- Carries a free-turning wheel at the foot of a drone's leg, and ties the leg's two side plates together there.
- Wheel: nylon hub, bore 5.2 mm, 29.2 mm long.
- Side plates: 2.28 mm thick, inner faces 30 mm apart, each with a 3.3 mm hole on the wheel's axis.
- The wheel must come out with ordinary hand tools.
- Peak load: 450 N across the axle in a hard landing, spread along the hub.
- Dust, grit and no lubrication.
- Quantity: 120 a year.

Bright 5 mm stainless bar is already the right size and finish for a 5.2 mm bore, so nothing needs turning along its length. I saw it, face it to 30 mm and chamfer the ends by 0.3. That length sets the gap between the side plates and leaves the hub 0.4 mm of play at each side.

Each end is tapped M3, 7.5 mm deep, for a screw through the plate. One millimetre of wall remains round the thread, and the middle 12 mm stays solid, where bending is greatest. With the load spread over 30 mm, 450 × 30 / 8 = 1,690 N mm on 12.3 mm³ gives 138 MPa.

303 machines and taps freely and needs no coating, which the wheel would wear off.

The model, in CadQuery:

```python
"""Wheel axle."""

import cadquery as cq

PITCH = {2.5: 0.45, 3: 0.5, 4: 0.7, 5: 0.8, 6: 1, 6.35: 1.27}
RUN_OUT = 3  # pitches of plain hole under a blind thread
CLAMP_H = 15
POST_THREAD = 7.5
AXLE_D = 5


def blind_thread(body, face, d, depth):
    body = body.faces(face).workplane().hole(d, depth)
    return body.faces(face).workplane().hole(d - PITCH[d], depth + RUN_OUT * PITCH[d])


axle = cq.Workplane("XY").cylinder(2 * CLAMP_H, AXLE_D / 2).edges("%CIRCLE").chamfer(0.3)
for end in (">Z", "<Z"):
    axle = blind_thread(axle, end, 3, POST_THREAD)

result = axle
```
